Two of these make one propeller of a small folding quadcopter. The propeller turns clockwise seen from above. Two of the aircraft's four turn anticlockwise, with mirrored blades on the same hub.

- Hub: pin 3.2 mm across, 6.3 mm from the shaft's axis, upright between two plates 2.2 mm apart and 7.2 mm wide, their ends rounded about the pin. The blade must swing freely on it by at least 90° each way, to fold in a knock and for storage.
- Thrust: 0.21 N per blade at 8,700 rpm, from 3.2 mN m for the propeller. Hover at 6,700 rpm decides the battery's life.
- The body comes to within 57 mm of the shaft's axis.
- Blades hit furniture and fingers, so they must bend before they break, and have no sharp edges.
- Users change them; all must weigh the same.
- 800,000 a year.

Polypropylene bends and springs back where a stiffer plastic would snap, and moulding keeps the blades alike in weight.

The eye is 2 mm thick in the 2.2 mm gap, with a 3.45 mm bore on the 3.2 mm pin, so it swings freely. A blade of about 0.42 g with its centre 25 mm from the shaft pulls outward with 0.00042 x 0.025 x 911² = 8.7 N at full speed. That holds it straight without a spring.

The tip is 53.9 mm from the shaft, 3 mm short of the body. The chord is widest near the root, 13 mm, and falls to 6.7 mm near the tip. The pitch falls from 18° at the pin to about 12.6°, because the outer sections move faster. Thickness goes from 1.3 to 0.65 mm, with a round nose and a slight camber. The trailing edge is 0.3 mm, which can still be moulded and isn't a knife.

An anticlockwise blade fits the same pin, but on this propeller it would push down, and the aircraft could tip over at take-off. So this blade has a letter C on its upper face, 11 mm from the pin, 3 mm high and raised 0.2 mm. The letter weighs 0.0006 g, and both blades of a propeller carry the same one, so they stay in balance. The anticlockwise blade's designer is asked for an A of the same size in the same place.

The hubs are all alike, so a user who changes both blades needs the letter on the arm too. The arms' designer is asked for letters of the same size on top of the arms: C at front left and rear right, A at front right and rear left. The letters warn, but they don't stop anyone from fitting a wrong blade.

CAD program (build123d, mm):

```python
"""Clockwise blade. It points to +x from its pin, whose axis is the z axis; the shaft's axis is at x = -6.3. z = 0 lies 7.5 mm below the gap between the hub's plates."""

import functools
import math
from build123d import *

HUB_PLATE = 1.3
HUB_UNDERSIDE = 6.2
HUB_TOP = 11
PIN = 3.2
PIN_PLAY = 0.25
BLADE_EYE, BLADE_NOSE, BLADE_NOSE_AT = 6.6, 4.6, 5
BLADE_CUFF = [(3.8, 3.3, -3.3, 1.3), (6.4, 4.7, -4.9, 1.3), (9, 5.6, -6.4, 1.25), (11.5, 5.7, -7.3, 1.2), (14, 5.5, -7.25, 1.15)]
BLADE_SPAN = [BLADE_CUFF[-1], (25, 4.75, -5.95, 1), (36, 4, -4.65, 0.9), (46.4, 3.3, -3.4, 0.8)]
BLADE_TIP = [BLADE_SPAN[-1], (47.1, 3, -3.1, 0.75), (47.6, 2.3, -2.4, 0.65)]
BLADE_ROOT, BLADE_ENTRY, TRAILING_EDGE = BLADE_CUFF[0][0], 0.25, 0.3  # the nose takes this share of the chord
BLADE_HEIGHT, BLADE_DROOP, BLADE_PITCH_ROOT, BLADE_WASHOUT = 7.7, 0.015, 18, 0.0025  # height and pitch at the pin; they fall with the station and with its square
BLADE_CAMBER = 0.016
LETTER, LETTER_AT, LETTER_LINE, LETTER_RISE = 3, 11, 0.6, 0.2  # a C for clockwise: height, distance from the pin, width of its line, and rise over the upper face


def outline(points, rounds=None):
    """A polygon; rounds maps a corner's number to its radius."""
    area = sum(a[0] * b[1] - b[0] * a[1] for a, b in zip(points, [*points[1:], points[0]]))
    with BuildSketch() as sketch:
        Polygon(*(points if area > 0 else points[::-1]), align=None)
        for corner, radius in (rounds or {}).items():
            fillet(sketch.vertices().sort_by_distance((*points[corner], 0))[0], radius)
    return sketch.sketch


def rectangle(x0, x1, y0, y1, radius=0):
    corners = [(x0, y0), (x1, y0), (x1, y1), (x0, y1)]
    return outline(corners, dict.fromkeys(range(4), radius) if radius else None)


def circles(spots, diameter):
    with BuildSketch() as sketch:
        with Locations(*spots):
            Circle(diameter / 2)
    return sketch.sketch


ACROSS = Plane.YZ  # sketched in (y, z), extruded along x


def prism(sketch, start, end, draft=0, mode=Mode.ADD, plane=Plane.XY):
    """Extrudes a sketch from one level of a plane to another; with draft it narrows on the way."""
    faces = [plane.offset(start) * face for face in sketch.faces()]
    faces = faces if end > start else [-face for face in faces]
    return extrude(faces, amount=abs(end - start), taper=draft, mode=mode)


def slope(degrees):
    return math.tan(math.radians(degrees))


def polar(radius, degrees):
    return radius * math.cos(math.radians(degrees)), radius * math.sin(math.radians(degrees))


EYE_BOTTOM, EYE_TOP = HUB_UNDERSIDE + HUB_PLATE + 0.1, HUB_TOP - HUB_PLATE - 0.1


def mean_line(station, y):
    """Height of the middle of a blade, which is twisted and cambered."""
    return BLADE_HEIGHT - BLADE_DROOP * station + y * slope(BLADE_PITCH_ROOT - BLADE_WASHOUT * station ** 2) - BLADE_CAMBER * y * y


def aerofoil(station, leading, trailing, thickness):
    """A thin section on the mean line: an elliptic nose, and a tail that tapers to an edge which can just be moulded."""
    shares = [1, 0.95, 0.87, 0.75, 0.55, 0.35, 0.2, 0.1, 0.04, 0.01]
    half = lambda s: (TRAILING_EDGE * s + (thickness - 0.4 * TRAILING_EDGE) * math.sqrt(1 - max(1 - s / BLADE_ENTRY, 0) ** 2) * (1 - s ** 6)) / 2
    point = lambda s, way: (y := leading + (trailing - leading) * s, mean_line(station, y) + way * half(s))
    points = [*[point(s, 1) for s in shares], point(0, 0), *[point(s, -1) for s in reversed(shares)]]
    with BuildSketch(ACROSS.offset(station)) as section:
        with BuildLine():
            add(Edge.make_spline([Vector(p) for p in points], parameters=[*[-s ** 0.5 for s in shares], 0, *[s ** 0.5 for s in reversed(shares)]]))
            Line(points[-1], points[0])
        make_face()
    return section.sketch


def under_wing():
    """All that lies under the middle of a blade."""
    sections, half = [], 10
    for station in range(1, 52, 10):
        back, middle, front = [(y, mean_line(station, y)) for y in (-half, 0, half)]
        with BuildSketch(ACROSS.offset(station)) as section:
            with BuildLine():
                Bezier(back, (0, 2 * middle[1] - (back[1] + front[1]) / 2), front)
                Polyline(front, (half, -5), (-half, -5), back)
            make_face()
        sections.append(section.sketch)
    return loft(sections, mode=Mode.PRIVATE)


@functools.cache
def make_anticlockwise_blade():
    with BuildSketch() as eye:
        with BuildLine():
            near, far = (BLADE_EYE / 2, BLADE_NOSE / 2)
            lean = 90 - math.degrees(math.asin((near - far) / BLADE_NOSE_AT))
            (a, b), (c, d) = polar(near, lean), polar(far, lean)
            ThreePointArc((a, b), (-near, 0), (a, -b))
            Line((a, -b), (BLADE_NOSE_AT + c, -d))
            ThreePointArc((BLADE_NOSE_AT + c, -d), (BLADE_NOSE_AT + far, 0), (BLADE_NOSE_AT + c, d))
            Line((BLADE_NOSE_AT + c, d), (a, b))
        make_face()
    with BuildPart() as blade:
        for rows in (BLADE_CUFF, BLADE_SPAN, BLADE_TIP):
            loft([aerofoil(*row) for row in rows])
        with BuildPart():
            prism(eye.sketch, HUB_UNDERSIDE - 1, EYE_TOP)
            prism(rectangle(-BLADE_EYE, BLADE_ROOT, -BLADE_EYE, BLADE_EYE), 0, EYE_BOTTOM, mode=Mode.SUBTRACT)
            with BuildPart(mode=Mode.SUBTRACT):
                add(under_wing())
                prism(rectangle(-BLADE_EYE, BLADE_ROOT, -20, 20), -10, HUB_TOP + 5, mode=Mode.SUBTRACT)
        prism(circles([(0, 0)], PIN + PIN_PLAY), 0, HUB_TOP, mode=Mode.SUBTRACT)
    return blade.part


def letter_c():
    """A ring that is open toward the blade's tip."""
    with BuildSketch() as letter:
        add(circles([(LETTER_AT, 0)], LETTER))
        add(circles([(LETTER_AT, 0)], LETTER - 2 * LETTER_LINE), mode=Mode.SUBTRACT)
        add(rectangle(LETTER_AT, LETTER_AT + LETTER, -LETTER / 4, LETTER / 4), mode=Mode.SUBTRACT)
    return letter.sketch


part = make_anticlockwise_blade()
plane = Plane.XZ

with BuildPart() as other:
    add(part)
    mirror(about=plane, mode=Mode.REPLACE)
    with BuildPart():  # the letter is cut from a lifted copy of the blade, so it follows the upper face; its upright sides leave the mould
        add(Pos(0, 0, LETTER_RISE) * other.part)
        prism(letter_c(), 0, HUB_TOP, mode=Mode.INTERSECT)

result = other.part
```
